This floor of a quadcopter's body joins arms, legs and electronics outdoors; 30 are needed a year, and each arm pulls it outward with up to 1.9 kN. From its centre (x to the right as seen from the front, y rearward, mm), M3 screws hold arm clamps on the four diagonals at radii 88 and 146, 24.5 to either side, plus one on the diagonal at 88; spacers at (±104, ±30), (±42, ±110), (±57, ±29); a power board at x ±33, y -74, 0, 93; dampers at (±47, ±12); and a camera at (0, -129), (0, -139). M4 screws hold leg sockets at (±118.8, ±53.5), (±118.8, ±72.5), (±102.8, ±63); 12 mm grommet holes lie at (±110, -10), (90, 36), (-90, -36); the board needs air, and a key must reach (-8, -103) and (-8, -73) from below.

Everything here is a hole in one plane, so I cut the plate by laser from 3.04 mm 6061-T6 and anodise it. The outline follows the outermost screws: about 264 mm wide, and bulged to 302 mm long so that the camera's screws keep metal in front of them.

Seven slots of 46 x 20 mm down the middle let air up to the power board. The front two lie under the fuse screws and pass the key. They cost little strength: two arms on one side pull with 2 x 1.9 x 0.71 = 2.7 kN across the middle, where 155 mm of width remains, so the stress is 6 MPa. The thickness serves stiffness where legs and clamps bend the plate.

Screw holes are 3.4 and 4.5 mm, with enough play for twelve leg screws and twenty arm screws to find their threads. Rim and slots are chamfered 0.3 mm on both faces, because hands and cables meet them.

The model, in CadQuery:

```python
"""Bottom plate."""

import math
import cadquery as cq

ARM_Z = 404
ARM_ANGLES = (45, 135, 225, 315)
THICK_SHEET = 3.04
CLEAR = {2: 2.4, 3: 3.4, 4: 4.5, 5: 5.5}  # clearance holes by screw size
GAP = 54
FLOOR_Z = ARM_Z - GAP / 2
BELLY_Z = FLOOR_Z - THICK_SHEET
BOTTOM_CORNERS = [(122, 26, 30), (132, 48, 20), (131, 88, 10), (90, 129, 60), (38, 151, 150)]  # x, y, radius of one quarter, from the side to the rear; the front mirrors it
HATCH_SCREW = (57, 29)
EDGE = 0.3
SPACER_CORNERS = [(104, 30), (42, 110)]  # the power board slides out between the rear two
AIR_SLOT, AIR_SLOT_YS = (46, 20), (-103, -73, -36, 0, 36, 73, 103)  # the first two give a key its way to the main fuse
GROMMET_AT = (110, -10)
COAX_AT = (90, 36)
GROMMET_HOLE = 12
CLAMP_RS = (88, 146)
CLAMP_BOLT_Y = 24.5
SKID_X = 242
FOAM_D = 38
SKID_Z = FOAM_D / 2
LEAN = 20
STRUT_Y = 63
SIN, COS = math.sin(math.radians(LEAN)), math.cos(math.radians(LEAN))
LEG_L = (BELLY_Z - SKID_Z) / COS
SOCKET_X = SKID_X - LEG_L * SIN
SOCKET_SCREWS = [(6, -9.5), (6, 9.5), (-10, 0)]
BOARD_SCREWS = [(x, y) for x in (-33, 33) for y in (-74, 0, 93)]
DAMPER_AT = (47, 12)
CAMERA_Y = -134
CRADLE_SCREW_Y = 5


def polar(r, angle):
    return r * math.cos(math.radians(angle)), r * math.sin(math.radians(angle))


def fourfold(x, y):
    return [(x, y), (-x, y), (-x, -y), (x, -y)]


def on_arms(r, y):
    """The point (r, y) of each arm, in the body's plan."""
    return [polar(math.hypot(r, y), a + math.degrees(math.atan2(y, r))) for a in ARM_ANGLES]


def rounded(corners):
    """A polygon of (x, y, radius) corners."""
    points = [c[:2] for c in corners]
    sketch = cq.Sketch().polygon([*points, points[0]])
    for x, y, r in corners:
        sketch = sketch.vertices(cq.selectors.NearestToPointSelector((x, y, 0))).fillet(r).reset()
    return sketch


def quartered(corners):
    """The outline whose first quarter has these corners."""
    half = corners + [(-x, y, r) for x, y, r in reversed(corners)]
    return rounded(half + [(-x, -y, r) for x, y, r in half])


SPACER_HOLES = [p for c in SPACER_CORNERS for p in fourfold(*c)]
HATCH_HOLES = fourfold(*HATCH_SCREW)
CLAMP_BOLTS, TUBE_PIN = [(r, y) for r in CLAMP_RS for y in (-CLAMP_BOLT_Y, CLAMP_BOLT_Y)], (CLAMP_RS[0], 0)
CLAMP_HOLES = [p for bolt in (*CLAMP_BOLTS, TUBE_PIN) for p in on_arms(*bolt)]
LEG_SPOTS = [(s, y) for s in (1, -1) for y in (-STRUT_Y, STRUT_Y)]
SOCKET_HOLES = [(s * (SOCKET_X + dx), s * (y + dy)) for s, y in LEG_SPOTS for dx, dy in SOCKET_SCREWS]
GROMMETS = [(s * GROMMET_AT[0], GROMMET_AT[1]) for s in (-1, 1)]
COAX_GROMMETS = [(s * COAX_AT[0], s * COAX_AT[1]) for s in (-1, 1)]
CRADLE_HOLES = [(0, CAMERA_Y + s * CRADLE_SCREW_Y) for s in (-1, 1)]
SMALL_HOLES = [*CLAMP_HOLES, *SPACER_HOLES, *HATCH_HOLES, *BOARD_SCREWS, *fourfold(*DAMPER_AT), *CRADLE_HOLES]

plate = (
    cq.Workplane("XY")
    .placeSketch(quartered(BOTTOM_CORNERS))
    .extrude(THICK_SHEET)
)

# air for the power board
plate = (
    plate.pushPoints([(0, y) for y in AIR_SLOT_YS])
    .slot2D(*AIR_SLOT)
    .cutBlind(THICK_SHEET)
)

# the rim and the slots, on both faces: what hands, straps and cables meet
plate = plate.faces("|Z").edges().chamfer(EDGE)

for holes, diameter in (
    (SOCKET_HOLES, CLEAR[4]),
    (SMALL_HOLES, CLEAR[3]),
    (GROMMETS + COAX_GROMMETS, GROMMET_HOLE),
):
    drills = cq.Workplane("XY").pushPoints(holes).circle(diameter / 2).extrude(THICK_SHEET)
    plate = plate.cut(drills)

result = plate
```
